A cleaning robot backs up to a dock, whose sprung fingers press on two bare plates on its rear panel and charge it. Design the plate; 600 a year.

- Panel: 4 mm ABS. Datum: the middle of the plate's place on it.
- The two plates' centres are 110 mm apart, side by side; keep at least 30 mm between them.
- Fixing: two M4 countersunk screws, 20 mm either side of the datum.
- Lead: one M5 countersunk brass screw at the datum. It passes a 14 mm hole in the panel, and its nut must clamp on metal only.
- Current: 20 A.
- The fingers slide over the whole face, and the robot may park some centimetres off to the side.
- Damp air, splashes of detergent.

Nothing may stand proud where the fingers slide, so all three screws sink into the plate, and that sets its thickness. The M5 countersink is 11.2 mm wide and 2.9 mm deep; in 4.76 mm copper, 1.9 mm remain under it for the nut to clamp on. The current alone would need far less: 20 A through 36 × 4.76 mm is about 0.12 A/mm².

The face is 70 × 36 mm, the long way across, because the robot misses sideways. That leaves 40 mm between the two plates. Corners have a 6 mm radius, but that rounds only the outline. Left square, the edge round the face could catch a finger that slides across it, so it has a 1 mm radius of its own all round. That leaves 68 × 34 mm of the face flat.

I laser-cut it from copper sheet, mill the radius round its face, countersink it, and tumble it to take off the burrs. Then it gets 10 µm of nickel, since bare copper would tarnish in the damp and raise the contact resistance.

CAD program (OpenSCAD, mm):

```openscad
// Charging contact.

$fn = 96;

HEAVY = 4.76;
CONTACT = [70, 36];
CONTACT_STUDS = 40;
CORNER = 6;
EDGE = 1;
eps = 0.01;

// A block with rounded corners and a rounded top edge.
module slab(size, radius, high, edge) {
    hull()
        for (x = [-1, 1], y = [-1, 1])
            translate([x * (size[0] / 2 - radius), y * (size[1] / 2 - radius), 0])
                rotate_extrude()
                    union() {
                        square([radius, high - edge]);
                        square([radius - edge, high]);
                        translate([radius - edge, high - edge])
                            circle(edge);
                    }
}

// A through hole with a 90 degree countersink at the top.
module countersunk_hole(radius, sink) {
    rotate_extrude()
        polygon([
            [0, -eps],
            [radius, -eps],
            [radius, HEAVY - (sink - radius)],
            [sink + eps, HEAVY + eps],
            [0, HEAVY + eps]
        ]);
}

difference() {
    slab(CONTACT, CORNER, HEAVY, EDGE);  // the dock's fingers slide across the top edge
    for (x = [-1, 1] * CONTACT_STUDS / 2)
        translate([x, 0, 0])
            countersunk_hole(2.25, 4.5);
    countersunk_hole(2.75, 5.6);  // the terminal, whose nut bears on the copper alone
}
```
